A welding robot's cables rise through the middle of its turning base joint. Design the fixed tube that keeps them apart from the greased gears.

Heights are from the underside of the cast-iron web that holds the tube. The web has a 58 mm bore from 0 to 22.5 mm, open above, and the tube goes in from the top. A lip seal for a 60 mm shaft sits between 145.5 and 153.5 mm and turns round the tube, up to 170 degrees each way at 165 deg/s. From 56 to 109 mm a hollow gear shaft of 64 mm bore spins round it at about 1,000 rpm. The cable bundle is 34 mm thick and twists; leave at least 48 mm clear, and a bush will be made to suit your lower mouth. The bundle is gripped at 204 mm.

Grease outside, dry inside. Nothing loads the tube but seal drag and rubbing cables. 400 a year.

The tube has to stay put, stay tight and give the seal a round surface. I turn it from C45 steel tube.

The lower 24 mm is 58.06 mm across, so it presses into the 58 mm bore with 0.06 mm of interference and needs no flange or screws. Sealant in the press keeps grease from creeping down. Above that it is 60 mm, for the seal, which leaves 2 mm all round inside the spinning shaft. The step stands 1.5 mm clear of the bore's mouth, so depth is set by pressing the lower end flush with the web.

Length is 158 mm, which carries the tube 4.5 mm past the seal. A 50.8 mm bore leaves a wall of 4.6 mm under the seal and 3.6 mm in the press. At the lower end and the step the outer edges have 0.5 mm chamfers. The lower one starts the tube in its bore without cutting it. At the top such a chamfer is too small for the seal: it would leave the end 59 mm across, where the lip can catch and be cut as the seal comes down over it. So the top tapers to 56 mm across, over 3.5 mm at 30 degrees to the axis, with the taper's corners rounded to 0.5 mm; that ends 0.9 mm clear of the seal.

No bush covers the bore's upper edge, and on a sharp corner the twisting cables could chafe through. So the edge is rounded to 1.5 mm, which still leaves 0.8 mm of flat on the tapered end.

At the seal the surface moves at only 2.88 × 30 = 86 mm/s, so I leave the steel unhardened.

CAD program (CadQuery, mm):

```python
"""Cable tube."""

import cadquery as cq

LEAD_IN = 0.5  # chamfer at every seat and spigot
WEB_BOSS_Z = 54
J1_OUT_Z = 78
TUBE_D, TUBE_BORE, TUBE_SEAT_D, TUBE_TOP = 60, 50.8, 58, 212

PRESS = 0.06  # interference of a pressed tube
TAPER_D, TAPER_L, TAPER_ROUND = 56, 3.5, 0.5  # leads the seal's lip on: diameter at the end, length, radius of its corners
MOUTH_ROUND = 1.5  # the cables twist against the bore's upper edge
CABLE_TUBE_L = TUBE_TOP - WEB_BOSS_Z

seat_r = (TUBE_SEAT_D + PRESS) / 2
seat_l = J1_OUT_Z - WEB_BOSS_Z
outside = [
    (seat_r - LEAD_IN, 0),
    (seat_r, LEAD_IN),
    (seat_r, seat_l),
    (TUBE_D / 2 - LEAD_IN, seat_l),
    (TUBE_D / 2, seat_l + LEAD_IN),
    (TUBE_D / 2, CABLE_TUBE_L - TAPER_L),
    (TAPER_D / 2, CABLE_TUBE_L),
]

taper_corners = cq.selectors.BoxSelector(
    (TAPER_D / 2 - 0.1, CABLE_TUBE_L - TAPER_L - 0.1, -1),
    (TUBE_D / 2 + 0.1, CABLE_TUBE_L + 0.1, 1),
)
mouth_corner = cq.selectors.NearestToPointSelector((TUBE_BORE / 2, CABLE_TUBE_L, 0))

profile = (
    cq.Sketch()
    .polygon([(TUBE_BORE / 2, 0), *outside, (TUBE_BORE / 2, CABLE_TUBE_L), (TUBE_BORE / 2, 0)])
    .vertices(taper_corners)
    .fillet(TAPER_ROUND)
    .reset()
    .vertices(mouth_corner)
    .fillet(MOUTH_ROUND)
    .reset()
)

result = cq.Workplane("XZ").placeSketch(profile).revolve(360, (0, 0, 0), (0, 1, 0))
```
